We need the body of a robot's largest joint drive, 200 a year. Two in five ride on the arms, so mass matters.

Depths run back from the output face:
- crossed roller bearing, 76 mm outside, 5.5 to 13.5, held by an M78 × 0.5 ring nut from 1.5
- reducer ring, 70 mm, 28.5 to 36, with twelve M3 screws on a 62 mm circle that enter from the front
- ball bearing, 23 mm outside, 37.6 to 41.6, fitted from behind
- stator, 60 mm, stack from 43.2 to 53.2, windings 56 mm across and 4 mm longer at each end
- brake, 50 mm across, up to 67.7
- rear cap at 68.5, three M2 screws on 64 mm

The robot's link seats from behind at 44, with a 69 mm bore and eight M3 screws on 75 mm. Covers leave 87 mm across. The body carries 80 N m peak torque and 75 N m of tilting.

Nearly every surface is round and must run true with the bearings, so this is a turned part, finished on a mill for the threads. Aluminium 7075-T6 keeps it light and gives strong M3 threads.

The body is 82 mm across, which leaves 2 mm outside the M78 thread. Behind the link's seat it steps down to a 68.96 mm neck that centres in the 69 mm bore.

Between reducer and motor stands a 2 mm web with the ball bearing's seat. It thickens toward the rim, where the twelve screws get tapped holes 6 mm deep, run-out included. These holes reach 0.5 mm under the stator's shoulder. At 7 mm deep they would leave only 0.2 mm of metal there, which the drill or tap can break through; 6 mm leaves 1.2 mm. The M3 × 12 screws reach in 4.5 mm, so the tap has 1.5 mm to run out.

Two grooves save mass. One takes the outside to 73 mm over the 70 mm bore, the other takes the neck to 63 mm over the stator's bore; both leave 1.5 mm. The front one carries the tilting from the roller bearing to the link's seat: 75,000 / (4,015 × 1.5) = 12 MPa. The reducer's torque enters behind it.

The part in FreeCAD (millimetres):

```python
"""Large housing."""

import math

import FreeCAD as App
import Part
from FreeCAD import Vector


def polar(r, angle):
    return r * math.cos(math.radians(angle)), r * math.sin(math.radians(angle))


def circle_of(diameter, count, start=0):
    return [polar(diameter / 2, start + 360 * k / count) for k in range(count)]


def bore(diameter, start, end, centres):
    return [Part.makeCylinder(diameter / 2, abs(end - start), Vector(x, y, min(start, end))) for x, y in centres]


def turned(profile):
    """Revolves a profile of (diameter, z) about z; a third number chamfers that corner."""
    corners = [Vector(p[0] / 2, 0, p[1]) for p in profile]
    points = []
    for i, p in enumerate(profile):
        corner = corners[i]
        if len(p) > 2:
            for neighbour in (corners[i - 1], corners[(i + 1) % len(corners)]):
                direction = (neighbour - corner).normalize()
                points.append(corner + direction * p[2])
        else:
            points.append(corner)
    section = Part.Face(Part.makePolygon(points + [points[0]]))
    return section.revolve(Vector(0, 0, 0), Vector(0, 0, 1), 360)


def ring(inner, outer, start, end):
    return turned([(inner, start), (outer, start), (outer, end), (inner, end)])


NUT_Z, ROLLER_Z = 1.5, 5.5  # the ring nut lies between the housing's front and the crossed roller bearing
BALL_WIDTH = 4  # 67 series
END_TURNS = 4  # windings beyond the stack
BRAKE_WIDTH = 10

body = 82
neck = 69
mount = (75, 8)  # bolt circle and count of the M3 screws in the step
spline = (70, 7.5, 62, 12)  # outside, width, bolt circle, count
cup = (50.8, 21.5)  # pitch diameter, length to the spline
web = 7
roller = (60, 76, 8)  # bore, outside, width
motor, stack = 60, 10  # outside, stack
ball = (17, 23, BALL_WIDTH)  # bore, outside, width

spline_z = web + cup[1]
seat = spline_z + spline[1]
step = seat + 8
front_ball = seat + 1.6
stack_z = seat + 7.2
winding_end = stack_z + stack + END_TURNS
back = winding_end + 1.3 + BRAKE_WIDTH
thread = roller[1] + 2
mount_holes = circle_of(*mount, 180 / mount[1])
spline_holes = circle_of(*spline[2:])
posts = circle_of(neck - 5, 3, 90)

seat_end = ROLLER_Z + roller[2]
housing = turned([
    (thread, NUT_Z, 0.3), (body, NUT_Z, 0.5), (body, step, 0.3), (neck - 0.04, step), (neck - 0.04, back, 0.3), (motor, back, 0.3),
    (motor, stack_z), (motor - 3, stack_z), (motor - 3, seat + 2.7), (ball[1] + 4, seat + 2.7), (ball[1] + 4, front_ball + BALL_WIDTH),
    (ball[1] + 0.03, front_ball + BALL_WIDTH, 0.3), (ball[1] + 0.03, front_ball), (ball[1] - 2, front_ball), (ball[1] - 2, seat + 0.7),
    (cup[0] + 2, seat + 0.7), (cup[0] + 2, seat), (spline[0], seat), (spline[0], seat_end, 0.3), (roller[1], seat_end),
    (roller[1], ROLLER_Z + 1.2), (thread + 0.3, ROLLER_Z + 1.2), (thread + 0.3, ROLLER_Z - 0.3), (thread, ROLLER_Z - 0.3),
])
housing = housing.cut(ring(spline[0] + 3, body + 1, seat_end + 2.5, step - 8.5))  # waisted to save mass
housing = housing.cut(ring(motor + 3, body, step + 7, back - 7.5))
holes = bore(3, seat, seat + 6, spline_holes)  # run-out included: they end 1.2 mm short of the stator's shoulder
holes += bore(3, step, step - 6.5, mount_holes)
holes += bore(2, back, back - 5.5, posts)
housing = housing.cut(holes)

result = housing
Part.show(result)
```
